Water must not pass round a ceramic disc that sits 3.8 mm above a flat seat in a valve body, and the same soft ring has to press that disc lightly upward before any water pressure helps. Measured from the seat, the ring lives in a barrel of 16 mm bore that starts at 0.3 mm, with two opposite grooves for the disc's ears running down the bore past the ring, 2.4 mm wide and 0.5 mm deep; the seat has an 11 mm hole, the disc's ports reach out to 12.6 mm diameter, and a loose support ring, 12 mm outside and 3 mm high, stands inside the seal and has to be carried by it during assembly. Drinking water at 5 to 75 °C, 8 bar in service and 16 bar at proof; 100,000 rings a year.

The ring has to stay springy for years in hot water, which points to silicone, compression moulded.

It is 4.4 mm high when free and is squeezed 0.6 mm, about 14%, to act as seal and spring. Its 16 mm outside fits the barrel, which backs it against the pressure almost all round. The 13.4 mm bore keeps the main wall clear of the ports.

Rubber changes shape but not volume, so it needs room to bulge. The space between barrel and support is π/4 × (16² − 12²) × 3.8 = 334 mm³, and the ring fills about 280 mm³ of it. A tapered bead inside, 11.8 mm at its crest, grips the 12 mm support at mid-height and leaves space above and below.

Two ribs of 0.3 mm radius concentrate the pressure on the seat. The mould parts at the back face, away from them, and a 0.3 mm chamfer there eases the ring into the barrel.

The model, in OpenSCAD:

```openscad
// Base seal. Drawn free: squeezed on the seat, it is also the spring that presses the discs together.
// The barrel backs it against the water, and it bulges inward on both sides of the bead.

$fn = 96;

bore_d = 16;
bore_lead = 0.3;
seal_h = 4.4;
squeeze = 0.6;
seal_bore = 13.4;
rib_r = 0.3;
// the seal's bead, which grips the support
bead_bore = 11.8;
bead_foot = 1.1;
bead_crest = 0.3;
fixed_z = seal_h - squeeze;

inner = seal_bore / 2;
outer = bore_d / 2;
bead = bead_bore / 2;
middle = seal_h - fixed_z / 2;

// lower half circle of a rib centred at radius x, from left to right
function rib(x) = [
    for (a = [180 : 360 / $fn : 360])
        [x + rib_r * cos(a), rib_r + rib_r * sin(a)]
];

rotate_extrude()
    polygon(concat(
        rib(inner + rib_r),
        rib(outer - rib_r),
        [
            [outer, seal_h - bore_lead],
            [outer - bore_lead, seal_h],
            [inner, seal_h],
            [inner, middle + bead_foot / 2],
            [bead, middle + bead_crest / 2],
            [bead, middle - bead_crest / 2],
            [inner, middle - bead_foot / 2]
        ]
    ));
```
